Two cables, 6 and 4.3 mm thick, climb the open back of a stacker's mast between a cabinet and a cross-member. They need something to be tied to on the way.

Heights are from the floor, depths forward from the front face of the cabinet's rear wall.
- The wall ends at 1,306 mm.
- The cross-member's lower edge is at 1,917 mm, and it fills depths 0 to 8 mm.
- A bracket takes the middle, 30 mm to each side of the centre line. Keep to the left of it, within 160 mm.
- A moving mast passes at a depth of 69 mm, and a sheet cover stands 13 mm behind the wall's front face.
- Ties at most 200 mm apart, so that the cables can't swing into the mast.
- Hands reach here during service. 300 trucks a year, one each.

The gap between wall and cross-member is 611 mm. A flat bar bridges it and needs no bends: 626 mm long, so that it laps 15 mm onto the wall's face and butts under the cross-member, where both ends are welded.

It is laser-cut from 5 mm S235, 28 mm wide, and lies within the cross-member's own depth, so it takes no room from the mast or the cover. Four pairs of 5 mm holes take the cable ties. The holes of a pair are 12 mm apart, and the tie goes round the 7 mm bridge between them. The pairs are 180, 180 and 140 mm apart.

Corners have a 3 mm radius, and the long cut edges are broken by 0.3 mm for the hands that tie the cables.

The part in build123d (millimetres):

```python
"""Cable rail. The mast's cables are tied to it, from the cabinet's wall (the bulkhead) to the cross-member (the mid tie).

Drawn lying flat: x runs across from the bar's own middle, y is the height above the floor, and z runs back from the bar's front face to the wall.
"""

import math
from build123d import *

EDGE_BREAK = 0.3  # on the cut edges that a hand meets
MID_TIE_Z = (1917, 2005)
CABLE_RAIL_Z = (1340, 1520, 1700, 1840)
BULKHEAD_T = 5
ROOF_Z = 1306
CUT = Mode.SUBTRACT


def both(x, y):
    return [(-x, y), (x, y)]


def oblong(x0, x1, y0, y1, r=0):
    return [(x0, y0, r), (x1, y0, r), (x1, y1, r), (x0, y1, r)]


def outline(corners):
    """A face through corners (x, y) or (x, y, radius)."""
    points, turns = [Vector(*c[:2]) for c in corners], []
    for k, (corner, p) in enumerate(zip(corners, points)):
        if len(corner) < 3 or not corner[2]:
            turns.append([p])
            continue
        a, b = (points[k - 1] - p).normalized(), (points[(k + 1) % len(points)] - p).normalized()
        half = math.acos(a.dot(b)) / 2
        run = corner[2] / math.tan(half)
        turns.append([p + a * run, p + (a + b).normalized() * corner[2] * (1 / math.sin(half) - 1), p + b * run])
    edges = []
    for turn, following in zip(turns, turns[1:] + turns[:1]):
        if len(turn) == 3:
            edges.append(Edge.make_three_point_arc(*turn))
        if (turn[-1] - following[0]).length > 1e-6:
            edges.append(Edge.make_line(turn[-1], following[0]))
    return Face(Wire(edges))


def pad(plane, corners, depth, mode=Mode.ADD):
    with BuildSketch(plane) as sketch:
        add(outline(corners))
    extrude(sketch.sketch, amount=depth, dir=plane.z_dir, mode=mode)


def boss(plane, d, depth, at=((0, 0),), mode=Mode.ADD):
    with BuildSketch(plane) as sketch:
        with Locations(*at):
            Circle(d / 2)
    extrude(sketch.sketch, amount=depth, dir=plane.z_dir, mode=mode)


def holes(plane, d, depth, at=((0, 0),)):
    boss(plane, d, depth, at, CUT)


def break_edges(part, t, size, where=lambda middle: True):
    """Chamfers the cut edges on both sides of a plate of thickness t, but for its round holes; size 0 leaves it as cut."""
    if not size:
        return
    normals = {}
    for face in part.faces():
        for edge in face.edges():
            normals.setdefault(edge, []).append(face.normal_at(edge @ 0.5))
    sharp = [edge for edge, n in normals.items() if n[0].dot(n[-1]) < 0.9 and not edge.is_closed]
    chamfer([edge for edge in sharp if abs(edge.length - t) > 0.01 and where(edge @ 0.5)], size)


edge = EDGE_BREAK

with BuildPart() as rail:
    pad(Plane.XY, oblong(-14, 14, ROOF_Z - 15, MID_TIE_Z[0], 3), BULKHEAD_T)
    holes(Plane.XY, 5, BULKHEAD_T, [p for z in CABLE_RAIL_Z for p in both(6, z)])
    break_edges(rail.part, BULKHEAD_T, edge)

result = rail.part
```
